A heat sink with six power switches stands upright inside a wall-mounted voltage stabiliser. This bracket holds its left edge to the case's back sheet. It also braces the output lead.

Datum: x from the unit's middle, y forwards from the back sheet's inner face, z from the sink's mid-height.

- Sink: left edge at x -105, with M4 threads at y 55, z ±25. It is 109 high, and its pins end at y 5. The stack weighs about 2.3 kg, shared by two sides.
- Cooling air rises through the pins. Wall them off on the left over at least 70 of the height.
- Back sheet: flat only as far as x -113.
- Output lead: 7.6 thick, upright, to be tied with its middle at x -101, y 92, z -64.
- Live bar: reaches x -112, its rear face at y 90 and its lower edge at z -11. Keep 5.5 away.
- The sink may reach 85 °C.
- Quantity: 3,000 a year.

One angle of 1.5 mm DC01 does all three jobs: it holds the sink, walls off its pins and carries the lead. It is laser-cut, folded once, spot-welded to the back sheet and powder-coated with it.

The weight decides little. Half of 2.3 kg is 11 N, and at 55 mm that puts 11 x 55/(1.5 x 80²/6) = 0.4 MPa into the side wall. The wall is 80 high and 62 deep because it shuts the pins in from the back sheet to past the sink's face.

The foot is 18 wide and turns inwards behind the pins, where 5 mm is free. Outside the wall only 6.5 mm of flat sheet remains.

The arm first drops from the wall's front corner, then runs forwards at z -64. Run straight forwards at mid-height, it would hit the live bar; this way its upper edge passes 46 below it. A tie goes through a 6 x 2.5 slot and round the 4 mm of metal left at the tip. The lead lies on the arm's inner face.

The model, in build123d:

```python
"""Left sink bracket.

x = 0 is the sink's left edge, the brief's x -105; y = 0 is the back sheet's inner face, and forwards is -y; z is the brief's.
Only BACK_Y and SINK_Y, the sink's face, are counted rearwards from a zero 67.5 in front of the back sheet.
"""

from build123d import *

CLEAR_M4 = 4.5
SHEET = 1.5
BEND_R = 1.5  # inside radius
BACK_Y = 67.5  # inside face
TIE_SLOT_L, TIE_SLOT_W, TIE_BAR = 6, 2.5, 4
SINK_Y = 7.5
SINK_BASE = 10
SINK_SCREW_PITCH = 50
BRACKET_L, BRACKET_FOOT, BRACKET_H = 80, 18, 62
ARM_W, ARM_R, ARM_REACH, ARM_DROP = 14, 3, 94, 64  # each bracket's arm braces a bar's lead: from the chassis, and below the sink's middle
RIGHT = (1, 0, 0)


def shifted(points, by):
    """The line through the points, moved to its left."""
    ways = [(Vector(b) - Vector(a)).normalized() for a, b in zip(points, points[1:])]
    lefts = [Vector(-w.Y, w.X) for w in (ways[0], *ways, ways[-1])]
    moved = [Vector(p) + (a + b) * (by / (1 + a.dot(b))) for p, a, b in zip(points, lefts, lefts[1:])]
    return [(p.X, p.Y) for p in moved]


def folded(points, thickness=SHEET, radii=None, plane=Plane.XY):
    """Section of a folded sheet: one face runs through the points, the metal lies to its left; radii are inside."""
    other = shifted(points, thickness)
    with BuildSketch(plane) as section:
        Polygon(*points, *reversed(other), align=None)
        for k, radius in enumerate(radii or [BEND_R] * (len(points) - 2), 1):
            turns_left = (Vector(points[k]) - Vector(points[k - 1])).cross(Vector(points[k + 1]) - Vector(points[k])).Z > 0
            for corner, outside in ((points[k], turns_left), (other[k], not turns_left)):
                fillet(section.vertices().sort_by_distance((*corner, 0))[0], radius + thickness * outside)
    return section.sketch


BRACKET_LINE = [(SHEET, -BRACKET_H), (SHEET, 0), (SHEET - BRACKET_FOOT, 0)]
BRACKET_HOLE_Y = SINK_Y + SINK_BASE / 2 - BACK_Y


def bracket_arm(plane):
    """Runs down from a bracket's front corner, then forward; a cable tie goes through its slot and round its tip."""
    with BuildSketch(plane) as arm:
        with Locations((ARM_W - BRACKET_H, -ARM_DROP - ARM_W / 2)):
            RectangleRounded(ARM_W, ARM_DROP, ARM_R, align=(Align.MAX, Align.MIN))
            RectangleRounded(ARM_REACH - BRACKET_H + ARM_W, ARM_W, ARM_R, align=(Align.MAX, Align.MIN))
        fillet(arm.vertices().sort_by_distance((-BRACKET_H, ARM_W / 2 - ARM_DROP, 0))[0], ARM_R)
        with Locations((TIE_BAR + TIE_SLOT_W / 2 - ARM_REACH, -ARM_DROP)):
            SlotOverall(TIE_SLOT_L, TIE_SLOT_W, rotation=90, mode=Mode.SUBTRACT)
    return arm.sketch


def make_right_sink_bracket():
    with BuildPart() as bracket:  # also a side wall of the sink's air duct
        extrude(folded(BRACKET_LINE), amount=BRACKET_L / 2, both=True)
        extrude(bracket_arm(Plane.YZ), amount=SHEET, dir=RIGHT)
        with BuildSketch(Plane.YZ):
            with Locations((BRACKET_HOLE_Y, 0)), GridLocations(0, SINK_SCREW_PITCH, 1, 2):
                Circle(CLEAR_M4 / 2)
        extrude(amount=SHEET, mode=Mode.SUBTRACT)
    return bracket.part


right = make_right_sink_bracket()
with BuildPart() as bracket:
    mirror(right, about=Plane.YZ)

result = bracket.part
```
